Inside the sealed gear room of a robot's wrist, a 15 mm shaft has to pass up to 14.3 N·m at 4100 rpm to or from an idler of 36 teeth, module 2, whose axis lies 58 mm away. With the housing's face as datum, the shaft's 25 mm shoulder lies 4 mm below it, in a bearing bore of 47 mm, and the shaft ends 13.7 mm above it, where an M5 screw and a 20 mm washer hold the gear on; a key 5 mm wide and 14 mm long stands 2 mm proud, centred 5 mm above the face, and the idler's teeth span 1 to 14 mm. Two such gears go into each robot, 600 a year.

The centre distance leaves 22 teeth of module 2, 48 mm over the tips. That is wider than the bearing bore beneath, so the teeth must stay above the housing's face. They start 2 mm clear of it and are 12 mm wide, ending level with the idler.

A hub 24 mm across and 6 mm long reaches down into the bore to the shaft's shoulder. It also makes the gear 18 mm long, room enough for the 14 mm key. The gear ends 0.3 mm above the shaft, so the washer clamps the gear and not the shaft.

The tooth force is 14.3 / 0.022 = 650 N. On so few teeth, each meshing 4100 times a minute, wear decides, so I hob them in 16MnCr5 and case-harden them. The keyway is broached through and leaves 1.9 mm of hub wall at its corners. Hardening distorts the teeth, so the bore is ground next, and last the flanks, to ISO 1328 class 6, with the gear located on that bore.

The part in FreeCAD (millimetres):

```python
"""Transfer gear. z = 0 is the lower face of its teeth, 2 mm above the housing's face, and z points toward the washer."""

import math
import FreeCAD as App
import Part
from FreeCAD import Vector

CHAMFER = 0.5  # lead-in on every seat and turned edge
TRANSFER_MODULE = 2
TRANSFER_TEETH = 22
TRANSFER_FACE = 12
TRANSFER_HUB = 6
J6_MITRE_BORE = 15
KEYS = {15: (5, 5, 3), 19: (6, 6, 3.5), 35: (10, 8, 5), 40: (8, 5, 2.5)}  # DIN 6885, by shaft: width, height, depth of the seat; the last is a smaller, low key for a thin tube


def polar(r, angle):
    return Vector(r * math.cos(math.radians(angle)), r * math.sin(math.radians(angle)), 0)


def spin(section):
    """Revolves an (r, z) section about z."""
    points = [Vector(r, 0, z) for r, z in section]
    face = Part.Face(Part.makePolygon(points + points[:1]))
    return face.revolve(Vector(0, 0, 0), Vector(0, 0, 1), 360)


def keyway_top(shaft):
    _, height, depth = KEYS[shaft]
    return shaft / 2 - depth + height + 0.3


def keyway(shaft, z0, z1):
    width = KEYS[shaft][0]
    return Part.makeBox(keyway_top(shaft), width, z1 - z0, Vector(0, -width / 2, z0))


BACKLASH, HOB_TIP = 0.06, 0.38  # in modules


def toothed(module, teeth, backlash=BACKLASH):
    """The outline of a 20 degree involute gear with a hobbed root; a tooth lies on +x."""
    angle, pitch = math.radians(20), module * teeth / 2
    base, tip, corner = pitch * math.cos(angle), pitch + 1.02 * module, HOB_TIP * module
    half = (math.pi / 2 - backlash) * module / 2
    sink = 1.25 * module - corner
    shift = half + sink * math.tan(angle) + corner / math.cos(angle)
    flank = []
    for k in (0, 0.75, 1):
        lean = (math.pi / 2 - angle) * k
        x, y = sink * math.tan(lean) + corner * math.sin(lean), pitch - sink - corner * math.cos(lean)
        flank.append((math.hypot(x, y), (shift + sink * math.tan(lean)) / pitch - math.atan2(x, y)))
    start = flank[-1][0]
    for k in (0.45, 1):
        r = start + (tip - start) * k
        pressure = math.acos(base / r)
        flank.append((r, half / pitch + math.tan(angle) - angle - math.tan(pressure) + pressure))
    edges, step = [], 360 / teeth
    for k in range(teeth):
        rising = [polar(r, k * step - math.degrees(a)) for r, a in flank]
        falling = [polar(r, k * step + math.degrees(a)) for r, a in reversed(flank)]
        following = polar(flank[0][0], (k + 1) * step - math.degrees(flank[0][1]))
        points = [*rising, polar(tip, k * step), *falling]
        edges += [Part.Arc(*points[n:n + 3]).toShape() for n in range(0, 10, 2)]
        edges.append(Part.LineSegment(falling[-1], following).toShape())
    return Part.Wire(edges)


def hob(module, teeth, z0, z1):
    """The gaps between the teeth, to cut from a blank."""
    gear = Part.Face(toothed(module, teeth)).extrude(Vector(0, 0, z1 - z0))
    gaps = Part.makeCylinder(module * (teeth + 6) / 2, z1 - z0).cut(gear)
    return gaps.translated(Vector(0, 0, z0))


def tip_d(module, teeth):
    return module * (teeth + 2)


bore_r, hub_r, tip_r = J6_MITRE_BORE / 2, 24 / 2, tip_d(TRANSFER_MODULE, TRANSFER_TEETH) / 2

blank = spin([
    (bore_r + CHAMFER, -TRANSFER_HUB),
    (hub_r - CHAMFER, -TRANSFER_HUB),
    (hub_r, -TRANSFER_HUB + CHAMFER),
    (hub_r, 0),
    (tip_r - CHAMFER, 0),
    (tip_r, CHAMFER),
    (tip_r, TRANSFER_FACE - CHAMFER),
    (tip_r - CHAMFER, TRANSFER_FACE),
    (bore_r + CHAMFER, TRANSFER_FACE),
    (bore_r, TRANSFER_FACE - CHAMFER),
    (bore_r, -TRANSFER_HUB + CHAMFER),
])
# half a tooth round, so that the seam falls in a gap and in the keyway
blank = blank.rotated(Vector(0, 0, 0), Vector(0, 0, 1), 180 / TRANSFER_TEETH)

part = blank.cut(keyway(J6_MITRE_BORE, -TRANSFER_HUB, TRANSFER_FACE))
part = part.cut(hob(TRANSFER_MODULE, TRANSFER_TEETH, 0, TRANSFER_FACE))

result = part
Part.show(result)
```
